Job: keep a drop-in liquid tank from jumping out of a drone, without touching it in normal flight, because the tank is being weighed. One sits on each side and is worked by a finger, gloved or not.

Datum: middle of the rail's top face; y points away from the tank.
- It slides along y on the rail, through a tunnel 32.4 mm wide and 5.1 mm high, from y = -17.5 to 12.5.
- Ball plungers (3 mm ball, 0.9 mm stroke) press on both edges at y = 6, 3.5 mm above the rail.
- Tank side at y = -23.5, shifting up to 2.5 mm either way. Its pocket is 56 mm wide and 20 mm deep. The pocket's ledge is flat from y = -29.5 inward and lies at least 1 mm below the rail's top.
- Upward load from the ledge: 640 N.
- It must stay shut, stay open, and never come loose.
- Open, keep inside y = 60.
- 600 a year; sprayed with chemicals.

A flat plate does the whole job, so it is laser cut from 4.76 mm 7075-T6, then tumbled and black anodised all over, because it slides on aluminium.

Shut, the toe reaches y = -36.5. That is 7 mm over the flat ledge, and still 4.5 mm with the tank pushed away. Loaded at its very tip, the plate bends at the tunnel's mouth: 640 N x 19 mm / 121 mm³ = 101 MPa, about a fifth of the alloy's yield.

The travel is 16 mm. Open, the toe stands 3 mm outside the tank's side, which covers the 2.5 mm of shift. The body is 32 mm wide, while the toe is 40 mm and the finger tab 44.5 mm, so each end stops against the tunnel and the latch can't be lost. Two pairs of 90° vees, 1.2 mm deep and 16 mm apart, let the balls click in at both ends. The tab stands 12 mm out for a finger.

The model, in CadQuery:

```python
"""Tank latch, drawn shut. The tunnel on the rail is the slot of a bridge: shut, the tab meets the bridge's outer face; open, the toe meets the inner one."""

import cadquery as cq

RAIL_W = 25
LATCH_T, LATCH_W, LATCH_TOE, LATCH_TAB = 4.76, 32, (40, 3), (46, 12)  # toe and finger tab: width before the corners are rounded, and length
LATCH_TRAVEL = 16
RIVET_NUT_HT = 1
BRIDGE_LEG = 4
BRIDGE_FACE = -RAIL_W / 2 - RIVET_NUT_HT - BRIDGE_LEG
DETENT_Y = 6
DETENT_DEPTH = 1.2


def across(half):
    """An outline that is symmetric about u = 0, from its one half."""
    return half + [(-u, v) for u, v in half[::-1]]


(toe, toe_length), (tab, tab_length), edge, out = LATCH_TOE, LATCH_TAB, LATCH_W / 2, RAIL_W / 2
heel = BRIDGE_FACE - LATCH_TRAVEL
vees = [corner for y in (DETENT_Y - LATCH_TRAVEL, DETENT_Y) for corner in ((edge, y - DETENT_DEPTH), (edge - DETENT_DEPTH, y), (edge, y + DETENT_DEPTH))]
latch = (
    cq.Workplane("XY")
    .polyline(across([(toe / 2, heel - toe_length), (toe / 2, heel), (edge, heel), *vees, (edge, out), (edge + 3, out),
                      (tab / 2, out + tab_length)]))
    .close()
    .extrude(LATCH_T)
)
# corners of the toe and the root of the tab, then the tab's outer corners
latch = latch.edges("|Z").filter(lambda e: abs(e.Center().x) > edge + 1 and e.Center().y < out + 1).fillet(1)
latch = latch.edges("|Z and >Y").fillet(2)

result = latch
```
